Floor of a 115 kg wheeled robot; 60 a year, indoors. From its middle, x across, y rearward:

- Castors (±162, ±244), holes 51.5 × 61.5, M8, trail 24; one may take 600 N.
- Walls, ending at y ±155: M6 at (±118, ±65 and ±100).
- Pivot blocks below (±120, −140): 40 × 40, M6.
- Battery (0, 175): 186 × 160, M6.
- Lock brackets: x ±183.4, y 118.7 and 154.7, M5.
- Scanner (0, −252): 56 square, M5.
- Skirts: (±205, ±208), (±108, ±294), M5.
- Slot liner: (±70, −183), M4.
- Electrical units, M4: y −138 and −78 at x ±24 and 72; y −148 and −68 at x −72.
- Sensor leads: two of 3 mm at each of (±75, −298).

At y 0, 80 mm gearmotors (|x| 15 to 153) and 200 mm wheels (|x| 175 to 225) pass through, moving 5 mm fore and aft. Their arms' tails land on the plate near y 140. Skins leave 478 × 676, corners 50.

Everything hangs on this plate or stands on it, so I want one flat piece with threads of its own. Laser-cut S235, 8 mm thick, gives that: the castors, battery, pivot blocks and electrical units screw straight into it, and its weight sits low, where it steadies the robot. Aluminium of the same thickness would hold M8 threads less well.

The hard case is a castor carrying 600 N and trailing outward, 89 + 24 = 113 mm beyond the end of the walls. That is 67,800 N·mm on some 200 mm of plate, or 2,130 mm³: 32 MPa.

The outline is 452 × 650 with rounded corners, well inside the skins. Two stepped windows let the drives through. They are 96 mm long round the gearmotors and 220 mm round the wheels, which leaves about 3 mm and 5 mm at the ends of travel. An 18 mm strip remains between the motors. There the walls carry the load past the windows. Inner corners have 8 mm radii.

The part in CadQuery (millimetres):

```python
"""Floor plate. x and y run from its middle; z = 0 is the ground, 100 below its underside."""

from math import cos, radians, sin
import cadquery as cq

BODY_PLAN = (244, 224, 292, 343, 55)  # half width at the middle, corner x and y, half length, corner radius
SEAM_Y = 169
SKIRT_POSTS = [(-205, -208), (205, -208), (-108, -294), (108, -294)]
FLOOR_Z = 100
SLAB_T = 8
FLOOR_INSET = 18
WALL_X = 150
WALL_FOOT_SCREWS = (118, (-100, -65, 65, 100))
WHEEL_D = 200
MOTOR_GAP = 48
WHEEL_GAP = 110
SWING_T = 17.8
SWING_R = 145
SWING_TILT = 15
THRUST = (24, 1.5)
PIVOT_BUSH = (23, 30, 1.5, 15)
PIVOT_BLOCK = (60, 58)
PIVOT_SCREWS = (40, 40)
SECTOR = dict(module=2, teeth=280, shift=-0.3, cut=11, t=6, angle=8, heel=(242, 24), screws=(251, 266), tail=283)  # teeth of a whole wheel, and those that are cut
LOCK = dict(module=SECTOR["module"], teeth=12, shift=-SECTOR["shift"], face=5, gap=1.5, journal=12, seat=11, key=(4, 12), circlip=(10.5, 1, 1.8))  # its pinion
LOCK_BUSH = (14, 20, 1, 8)
BRACKET_T = 9.8
BRACKET_SCREWS = (-10, 26)
CASTOR_AT = (162, 244)
CASTOR_HOLES = (51.5, 61.5)
LINER_SCREWS = (-70, 70)
SCANNER_Y = -252
SCANNER_HOLES = 56
SONAR_LEAD = (75, -298)
BATTERY, BATTERY_Y = ((170, 210, 200), (186, 160)), 175
FLOOR_UNIT, SAFETY_UNIT = ((44, 45, 72), (60, 0)), ((64, 45, 72), (80, 0))
FLOOR_UNITS = {-72: ("Safety controller", SAFETY_UNIT), -24: ("Contactor", FLOOR_UNIT), 24: ("Contactor", FLOOR_UNIT), 72: ("Fuse holder", FLOOR_UNIT)}
FLOOR_UNIT_Y = -108
FLOOR_TOP = FLOOR_Z + SLAB_T
SWING_X = WALL_X + 3.1  # inner face of a swing arm
PIVOT = (-SWING_R * cos(radians(SWING_TILT)), WHEEL_D / 2 - SWING_R * sin(radians(SWING_TILT)))
CLEAR = {2: 2.4, 3: 3.4, 4: 4.5, 5: 5.5, 6: 6.6, 8: 9}


def grid(pitch_x, pitch_y):
    return sorted({(i * pitch_x / 2, j * pitch_y / 2) for i in (-1, 1) for j in (-1, 1)})


def bow_radius(half, rise):
    return (half ** 2 + rise ** 2) / (2 * rise)


def plan_corner(plan):
    """The middle of a corner's arc, and the ways from it to where the side's bow and the end's bow begin."""
    width, x, y, length, radius = plan
    side, end = bow_radius(y, width - x), bow_radius(x, length - y)
    side_at, end_at = cq.Vector(width - side, 0), cq.Vector(0, length - end)
    span = end_at - side_at
    along = ((side - radius) ** 2 - (end - radius) ** 2 + span.Length ** 2) / (2 * span.Length)
    way = span.normalized()
    corner = side_at + way * along + cq.Vector(-way.y, way.x) * ((side - radius) ** 2 - along ** 2) ** 0.5
    return corner, *[(corner - at).normalized() for at in (side_at, end_at)]


def plan_of(plan, inset):
    """The base from above: bowed sides and ends with round corners."""
    (width, _, _, length, radius), (corner, a, b) = plan, plan_corner(plan)
    arc = [corner + v.normalized() * (radius - inset) for v in (a, a + b, b)]
    points = [(width - inset, 0), *[(p.x, p.y) for p in arc], (0, length - inset), *[(-p.x, p.y) for p in arc[::-1]]]
    points += [(-u, -v) for u, v in points]
    sketch = cq.Workplane("XY", origin=(0, 0, FLOOR_Z)).moveTo(*points[-1])
    for k in range(0, len(points), 2):
        sketch = sketch.threePointArc(points[k], points[k + 1])
    return sketch.close()


LINER_Y = 1 - SEAM_Y


def liner_screws():
    return [(x, LINER_Y - 15) for x in LINER_SCREWS]


def castor_places():
    return grid(2 * CASTOR_AT[0], 2 * CASTOR_AT[1])


def wall_foot_screws(side):
    return [(side * WALL_FOOT_SCREWS[0], y) for y in WALL_FOOT_SCREWS[1]]


PIVOT_SHOULDER = SWING_X - THRUST[1]
PIVOT_JOURNAL = PIVOT_BLOCK[0] + 2 * (PIVOT_BUSH[2] + 0.1)  # a washer at each end runs 0.1 clear of a bush's flange


def pivot_screws(side):
    middle = side * (PIVOT_SHOULDER - PIVOT_JOURNAL / 2)
    return [(middle + x, PIVOT[0] + y) for x, y in grid(*PIVOT_SCREWS)]


LOCK_CENTRES, LOCK_TILT = LOCK["module"] * (SECTOR["teeth"] + LOCK["teeth"]) / 2, radians(SWING_TILT + SECTOR["angle"])
LOCK_AXIS = (PIVOT[0] + LOCK_CENTRES * cos(LOCK_TILT), PIVOT[1] + LOCK_CENTRES * sin(LOCK_TILT))
LOCK_PINION_X = SWING_X + SWING_T + LOCK["gap"] + LOCK["face"]  # the pinion's outer face
BRACKET_X = LOCK_PINION_X + 0.1 + LOCK_BUSH[2]  # the bracket's inner face


def bracket_screws(side):
    return [(side * (BRACKET_X + BRACKET_T / 2), LOCK_AXIS[0] + y) for y in BRACKET_SCREWS]


def floor_unit_screws():
    """The floor units stand a quarter turn round."""
    return [(x - v, FLOOR_UNIT_Y + u) for x, (_, unit) in FLOOR_UNITS.items() for u, v in grid(*unit[1])]


reach, wheel = WALL_X - 3, WHEEL_GAP
opening = (
    cq.Workplane("XY", origin=(0, 0, FLOOR_Z))
    .polyline([(300, -wheel), (reach, -wheel), (reach, -MOTOR_GAP), (9, -MOTOR_GAP),
               (9, MOTOR_GAP), (reach, MOTOR_GAP), (reach, wheel), (300, wheel)])
    .close()
    .extrude(SLAB_T)
    .edges("|Z and (not >X)")
    .fillet(8)
)

plate = (
    plan_of(BODY_PLAN, FLOOR_INSET)
    .extrude(SLAB_T)
    .cut(opening)
    .cut(opening.mirror("YZ"))
    .faces(">Z")
    .workplane(origin=(0, 0, FLOOR_TOP))
    .pushPoints([(u + x, v + y) for u, v in castor_places() for x, y in grid(*CASTOR_HOLES)])
    .hole(8)
    .pushPoints(wall_foot_screws(-1) + wall_foot_screws(1))
    .hole(CLEAR[6])
    .pushPoints([(x, s * y) for x, y in SKIRT_POSTS for s in (-1, 1)]
                + [(x, y + SCANNER_Y) for x, y in grid(SCANNER_HOLES, SCANNER_HOLES)])
    .hole(CLEAR[5])
    .pushPoints(bracket_screws(-1) + bracket_screws(1))
    .hole(CLEAR[5])
    .pushPoints([(s * SONAR_LEAD[0], SONAR_LEAD[1]) for s in (-1, 1)])
    .hole(14)
    .pushPoints(liner_screws())
    .hole(CLEAR[4])
    .pushPoints([(x, BATTERY_Y + y) for x, y in grid(*BATTERY[1])] + pivot_screws(-1) + pivot_screws(1))
    .hole(6)
    .pushPoints(floor_unit_screws())
    .hole(4)
)

result = plate
```
